Laboratories lock their freezers with their own padlocks. The lid's toggle latch therefore needs an eye that comes through the shut lever.

Distances are measured outward from the cabinet's front face.

- Latch base: a channel 27 mm wide inside, whose floor is at 1.5 mm, with inside fold radii of 1.5 mm. The eye is fixed in it.
- Lever: its inner face should come to rest at 16 mm, and this part is to be its stop. The outer face is then at 17.5 mm.
- The lever has a slot 17.6 mm wide for the eye to pass.
- Shackle: up to 8 mm thick.
- Someone may tug at the padlock with 250 N.
- Room air, occasional ethanol.
- 400 a year.

Stop and eye can be one flat plate standing on edge across the base, so no fold is needed. I laser cut it from 2.5 mm S355, weld it into the base and paint the two together.

The root is 27 mm wide and fills the channel, so it can be welded at the floor and both sides. Two 2 mm chamfers clear the channel's fold radii. At 16 mm the plate steps in to a tongue 16 mm wide. The two shoulders are the lever's stop, and the tongue passes the slot with 0.8 mm on each side.

The hole is 9 mm for an 8 mm shackle. It sits 32 mm out, so its near edge is 10 mm in front of the lever and leaves room for the shackle. The rounded end leaves 3.5 mm of metal round the hole. A 250 N tug straight outward gives 250 / (2 x 3.5 x 2.5) = 14 MPa there. A tug downward is far harder on the plate, as it bends the tongue across its flat where it leaves the shoulders. With the load at the hole's centre, 16 mm from them, that is 250 x 16 / (16 x 2.5² / 6) = 240 MPa. With the shackle hung over the rim in front of the hole, 22 mm from them, it is 330 MPa. S355 yields at 355 MPa, so the tongue holds, but with only 7% to spare in the worse case.

CAD program (CadQuery, mm):

```python
"""Padlock eye. The shut lever lies on its shoulders."""

import cadquery as cq

LATCH_T = 1.5
LATCH_W = 30
LEVER_OUT = 17.5
EYE_T = 2.5
EYE_W = 16
EYE_OUT = 40

x, shoulder, tongue = LATCH_W / 2 - LATCH_T, LATCH_T - LEVER_OUT, EYE_W / 2
half = [(x - 2, -LATCH_T), (x, -LATCH_T - 2), (x, shoulder), (tongue, shoulder), (tongue, -EYE_OUT)]

result = (
    cq.Workplane("XY")
    .polyline(half + [(-q[0], q[1]) for q in half[::-1]])
    .close()
    .extrude(EYE_T)
    .edges("|Z")
    .edges("<Y")
    .fillet(tongue - 0.5)
    .faces(">Z")
    .workplane(origin=(0, tongue - EYE_OUT, 0))
    .hole(9)
)
```
